- Joins a small gearmotor to a pull-off toy wheel.
- Datum: the gearbox's front face on the shaft axis, outward positive.
- Shaft: 3 mm, 2.5 mm over its flat, 9.3 mm long. A 4 mm bush stands 0.7 mm out round it.
- Wheel: its back face is at 10.5 mm and its spoke face at 16.7 mm. The hole is a cross, 4.8 mm over 1.8 mm arms. Four sprung fingers reach back from it, 6.06 mm across inside, with barbs 5.56 mm across at 5.7 to 5.9 mm.
- The motor's housing has a slot from 1.8 to 3.2 mm, 12.2 mm wide. The openings in its walls are 4.6 mm (inner) and 6.6 mm (outer).
- The motor can slide 0.4 mm forward or 0.6 mm back before it hits its housing. Pushes and pulls on the wheel must not reach the gearbox.
- 50 N radial at 12.8 mm; 0.058 N·m stalled.
- Stay behind 20 mm, the tyre's outer face.
- 40,000 a year.

Acetal suits a piece that rubs in its housing and clicks in and out of a wheel.

A collar 8 mm across and 1 mm thick runs in the housing's slot with 0.2 mm each side. That is less than the motor's 0.4 mm forward and 0.6 mm back, so the collar stops first.

The bore is 0.03 mm clear on the round and grips by 0.02 mm across the flat only, which keeps the push onto the shaft light. A 6 mm sleeve surrounds it and ends in a shoulder for the wheel at 10.5 mm. A groove with 25° flanks takes the wheel's barbs, so they ride out when the wheel is pulled.

The cross is 4.78 by 1.78 mm with a rounded tip at 18.3 mm. At the shoulder, 50 N x 2.3 mm on a 6.9 mm³ section gives 17 MPa.

The mould parts along the axis, so the arms need no taper. One slide forms the bore.

CAD program (FreeCAD, mm):

```python
"""Cross axle. z runs outward from the collar's inner face, 2 mm outside the gearbox's front face; the _Y places are from the toy's middle."""

import math
import FreeCAD as App
import Part
from FreeCAD import Vector

PIN_GRIP = 6.2
CROSS = 4.8
CROSS_ARM = 1.8
WHEEL_Y = 41.4  # middle of each wheel
SPOKE_H = 3.9
SPOKE_BACK = PIN_GRIP - SPOKE_H  # from the wheel's middle to its back face
FINGER_PLAY = 0.03
CLICK, CLICK_Z, CLICK_LAND, CLICK_ANGLE = 0.25, 6.9, 0.2, 25
CLICK_RAMP = CLICK / math.tan(math.radians(CLICK_ANGLE))
MOTOR_Y = 28.6
SHAFT_D = 3
SHAFT_FLAT = 2.5
SHAFT_L = 9.3
AXLE_Y, SLEEVE_D, AXLE_TIP_Y = 30.6, 6, 46.9
CROSS_PLAY = 0.02  # the brick axle's 4.78 and 1.78
BORE_PLAY, FLAT_PINCH = 0.03, 0.02  # the D bore is clear on the round and grips across the flat only: it goes on with about 15 N
COLLAR_D, COLLAR_T = 8, 1  # runs in the housing's slot, which takes the push and pull on the wheel off the gearbox
SLEEVE_L = WHEEL_Y - SPOKE_BACK - AXLE_Y
Z_AXIS = Vector(0, 0, 1)


def cross_bar(length, under=0.0):
    size, arm = CROSS + 1, CROSS_ARM - under
    cross = Part.makeBox(size, arm, length, Vector(-size / 2, -arm / 2, 0))
    cross = cross.fuse(Part.makeBox(arm, size, length, Vector(-arm / 2, -size / 2, 0)))
    rod = Part.makeCylinder((CROSS - under) / 2, length)
    rod.rotate(Vector(0, 0, 0), Z_AXIS, 45)  # seam between the arms
    return cross.common(rod)


def d_section(play=0.0, pinch=0.0):
    """The N20's 3 mm D shaft, or a bore for it."""
    radius = (SHAFT_D + play) / 2
    flat = SHAFT_FLAT - pinch - radius
    x = math.sqrt(radius**2 - flat**2)
    left, right = Vector(-x, flat, 0), Vector(x, flat, 0)
    arc = Part.Arc(left, Vector(0, -radius, 0), right).toShape()
    return Part.Face(Part.Wire([arc, Part.LineSegment(right, left).toShape()]))


def turned(*points):
    """A solid turned about z from its (radius, z) points."""
    corners = [Vector(x, 0, z) for x, z in points]
    return Part.Face(Part.makePolygon(corners + corners[:1])).revolve(Vector(0, 0, 0), Z_AXIS, 360)


length, r, groove = AXLE_TIP_Y - AXLE_Y, SLEEVE_D / 2, WHEEL_Y - CLICK_Z - AXLE_Y
floor = r + FINGER_PLAY - CLICK

# rounded tip
tip = Part.makeCylinder(CROSS / 2 + 0.1, length + 1, Vector(0, 0, -1))
tip = tip.makeFillet(0.8, [e for e in tip.Edges if e.CenterOfMass.z > length - 0.01])
tip.rotate(Vector(0, 0, 0), Z_AXIS, 45)  # seam between the arms
axle = cross_bar(length, CROSS_PLAY).common(tip)

# collar and sleeve, with a lead-in at the shoulder that the hub stops on
sleeve = turned((0, 0), (COLLAR_D / 2, 0), (COLLAR_D / 2, COLLAR_T), (r, COLLAR_T), (r, SLEEVE_L - CLICK_RAMP), (r - CLICK, SLEEVE_L), (0, SLEEVE_L))
# groove for the hub's fingers
sleeve = sleeve.cut(turned((floor, groove), (floor, groove - 2 * CLICK_LAND), (floor + CLICK, groove - 2 * CLICK_LAND - CLICK_RAMP), (floor + CLICK, groove + CLICK_RAMP)))
axle = axle.fuse(sleeve).removeSplitter()

axle = axle.cut(d_section(BORE_PLAY, FLAT_PINCH).extrude(Vector(0, 0, MOTOR_Y + SHAFT_L - AXLE_Y)))
axle = axle.cut(Part.makeCone(SHAFT_D / 2 + 0.3, SHAFT_D / 2 - 0.6, 0.9))

result = axle.removeSplitter()
Part.show(result)
```
